The middle shell of a round camera head, 57 mm across, also carries the head on its tilt hinge. Datum: the head's axis, z up from the lens rim, y to the rear.

- Below, at z 12: a bezel with a spigot 54.2 across, 1.5 high.
- Above, at z 24.5: a cap with a 54.5 bore up to z 26. Its 4.5 mm bosses reach down to z 19, on 28 × 28 and at (±19.3, 0), (0, ±19.3).
- Inside: a light board 51.6 across, its back at z 19, with a 2.6 mm notch at the front; an 8 × 8 foam pad rises from it at (−10, −5) to the cap.
- A USB lead's strain relief, 5 wide, leaves at z 21.8, 25° right of rear. Its collar, 7 wide and 1.5 thick, sits just inside the wall. The lead's plug, 9.8 × 4.1 at its flange, goes into a socket on the board's back that reaches up to z 23.8.
- Hinge: a 4 mm blade on an M4 screw at y 37, z 18, gripped with 185 N. At 30° its nose stops against the shell, 29.4 behind the axis.

A hand puts 50 N on the head's middle. 2,000 a year.

At the tilt's stop, 50 N × 37 mm = 1.85 N m turns the head about its pivot. The stop acts at most 5.6 mm from the pivot's height, so it pushes on the wall with about 330 N or more. An open ring would flex there. This one is a cup: a 1.8 mm deck under the cap ties the 2.4 mm wall together.

The fork grows from a saddle 16 mm wide with gussets. Each cheek has raised round lands, 8 mm across, so the grip acts at a known radius. The 4.2 mm pivot holes are formed by a side pin.

ABS is moulded, with the parting stepped up to the pivot so that the fork drafts both ways. The deck has holes for the cap's bosses and the foam pad, and a slot through which the lead's plug can be threaded. A small rib inside enters the board's notch and sets its angle. A spigot on top centres the cap. The fork's root is the place to test.

The part in CadQuery (millimetres):

```python
"""Camera ring."""

import math
import cadquery as cq

CAM_R, CAM_H, CAM_WALL, CAM_SEAMS, SEAM_GROOVE = 28.5, 28, 2.4, (12, 24.5), 0.3
CAM_IN = CAM_R - CAM_WALL
CAM_CEILING = CAM_H - 2
SPIGOT_R, SPIGOT_H, SPIGOT_PLAY = 27.1, 1.5, 0.15
LIGHT_R = 25.8
LIGHT_NOTCH = (2.6, 2.2)
MODULE_HOLES = 28
CLOSE_R = 19.3
DECK_Z, DECK_TOP, DECK_SLOT_R = 24, CAM_CEILING - 0.2, 17
TOUCH_AT = (-10, -5)
TOUCH_PAD = (8, 8, 9.5)
EXIT_TURN = -25
EXIT_Z = 21.8
EXIT_W = 5
PIVOT_Y = 37
PIVOT_Z = 18
PIVOT_D = 4.2
CHEEK_T = 3.3
CHEEK_R = 5.6
FRICTION_D, FRICTION_H, FORK_ROOT_W, FORK_ROOT_Y, FORK_GUSSET = 8, 0.2, 16, CAM_R + 0.9, 2.4
BLADE_T = 4
INSIDE_R = 0.8
BOSS_D = 4.5
PAD_R = 1


def lean(height, draft):
    return abs(height) * math.tan(math.radians(draft))


def grid(pitch, middle=(0, 0)):
    """The four corners of a rectangular pattern."""
    return [(middle[0] + i * pitch[0] / 2, middle[1] + j * pitch[1] / 2) for i in (-1, 1) for j in (-1, 1)]


def mirrored(side):
    """An outline from its right half."""
    return side + [(-x, y) for x, y in reversed(side)]


def lofted(*levels):
    """A block through rectangles (z, x, y, length, width, corner radius)."""
    sections = []
    for z, x, y, length, width, radius in levels:
        section = cq.Sketch().rect(length, width)
        if radius:
            section = section.vertices().fillet(radius)
        sections.append(section.moved(cq.Location((x, y, z))))
    return cq.Workplane("XY").placeSketch(*sections).loft(ruled=True)


def drafted(length, width, radius, start, end, draft, at=(0, 0)):
    """A block that has its size at the height start and narrows toward end."""
    less = 2 * lean(end - start, draft)
    return lofted((start, *at, length, width, radius), (end, *at, length - less, width - less, radius))


def turned(*profile):
    """A body of revolution about z from (radius, z) points."""
    return cq.Workplane("XZ").polyline(profile).close().revolve(360, (0, 0, 0), (0, 1, 0))


def peg(d, start, end, draft=0.5):
    """A round boss or core that has its size at the height start and narrows toward end."""
    return turned((0, start), (d / 2, start), (d / 2 - lean(end - start, draft), end), (0, end))


def prism(plane, outline, width):
    """An outline drawn out equally to both sides of its plane."""
    return cq.Workplane(plane).workplane(offset=-width / 2).polyline(outline).close().extrude(width)


MODULE_SCREWS = grid((MODULE_HOLES, MODULE_HOLES))
CLOSE_SCREWS = [(CLOSE_R, 0), (0, CLOSE_R), (-CLOSE_R, 0), (0, -CLOSE_R)]


def exit_notch():
    """Where the lead's strain relief passes the wall, and a slot in the deck for its collar and its plug."""
    floor = 2 * EXIT_Z - CAM_SEAMS[1]
    notch = (
        drafted(EXIT_W + 0.2, 6, 0, CAM_CEILING, floor, 0.6, (0, CAM_R - 0.6))
        .union(drafted(EXIT_W, CAM_IN - DECK_SLOT_R, 1.5, CAM_CEILING, DECK_Z - 0.5, 0.6, (0, (CAM_IN + DECK_SLOT_R) / 2 - 0.6)))
        .union(drafted(EXIT_W + 2.4, 2.2, 0.4, CAM_CEILING, DECK_Z - 1, 0.6, (0, CAM_IN - 1.3)))
    )
    return notch.rotate((0, 0, 0), (0, 0, 1), EXIT_TURN)


def camera_fork():
    # Two cheeks on a gusseted saddle, drafted both ways from the tilt pivot, whose round lands squeeze the hinge's blade
    middle, half, back = (BLADE_T + CHEEK_T) / 2, CHEEK_T / 2 - FRICTION_H, CAM_IN - 2
    pivot = (-CHEEK_T / 2, PIVOT_Y, PIVOT_Z)
    cheek = (
        cq.Workplane("YZ", origin=pivot)
        .moveTo(0, -CHEEK_R)
        .threePointArc((CHEEK_R, 0), (0, CHEEK_R))
        .lineTo(CAM_R - PIVOT_Y, CHEEK_R)
        .lineTo(CAM_R - PIVOT_Y, -CHEEK_R)
        .close()
        .extrude(CHEEK_T)
        .intersect(prism("XZ", mirrored([(half - 0.1, PIVOT_Z - CHEEK_R), (half, PIVOT_Z), (half - 0.1, PIVOT_Z + CHEEK_R)]), 4 * PIVOT_Y))
        .union(cq.Workplane("YZ", origin=pivot).circle(FRICTION_D / 2).extrude(CHEEK_T))
        .cut(cq.Workplane("YZ", origin=pivot).circle(PIVOT_D / 2).extrude(CHEEK_T))
    )
    plan = mirrored([(FORK_ROOT_W / 2, back), (FORK_ROOT_W / 2, CAM_R - 1.4), (middle + half - 0.4, FORK_ROOT_Y + FORK_GUSSET), (middle, FORK_ROOT_Y + FORK_GUSSET), (middle, FORK_ROOT_Y)])
    upper, lower = [
        cq.Workplane("XY", origin=(0, 0, PIVOT_Z)).polyline(plan).close().extrude(way * CHEEK_R, taper=0.6)
        for way in (1, -1)
    ]
    return (
        upper.union(lower)
        .cut(peg(2 * (SPIGOT_R + SPIGOT_PLAY) + 0.4, 0, CAM_H, 0))
        .union(cheek.translate((-middle, 0, 0)))
        .union(cheek.translate((middle, 0, 0)))
    )


# A cup: its deck, under the cap, takes the fork's moment off the wall
low, high = CAM_SEAMS
seat, foot, shoulder = SPIGOT_R + SPIGOT_PLAY, low + SEAM_GROOVE, low + SPIGOT_H + 0.1
ring = (
    turned((CAM_R - SEAM_GROOVE, low), (CAM_R, foot), (CAM_R - 0.12, high - SEAM_GROOVE), (CAM_R - 0.12 - SEAM_GROOVE, high), (SPIGOT_R, high),
           (SPIGOT_R - 0.02, DECK_TOP - 0.4), (SPIGOT_R - 0.4, DECK_TOP), (0, DECK_TOP), (0, DECK_Z), (CAM_IN, DECK_Z), (CAM_IN + 0.1, shoulder), (seat - 0.03, shoulder), (seat, low))
    .edges("%CIRCLE")
    .filter(lambda e: abs(e.Center().z - DECK_Z) < 0.01)
    .fillet(INSIDE_R)
    .union(camera_fork())
    .union(drafted(LIGHT_NOTCH[0] - 0.5, 2 * LIGHT_NOTCH[1] - 1, 0, DECK_Z, shoulder, 1, (0, 0.3 - LIGHT_R)))  # rib that clocks the light board
    .cut(exit_notch())
)
for x, y in MODULE_SCREWS + CLOSE_SCREWS:  # the cap's bosses pass through
    ring = ring.cut(peg(BOSS_D + 0.7, DECK_TOP, DECK_Z, 1).translate((x, y, 0)))
ring = ring.cut(drafted(TOUCH_PAD[0] + 1, TOUCH_PAD[1] + 1, PAD_R, DECK_TOP, DECK_Z, 1, TOUCH_AT))

result = ring
```
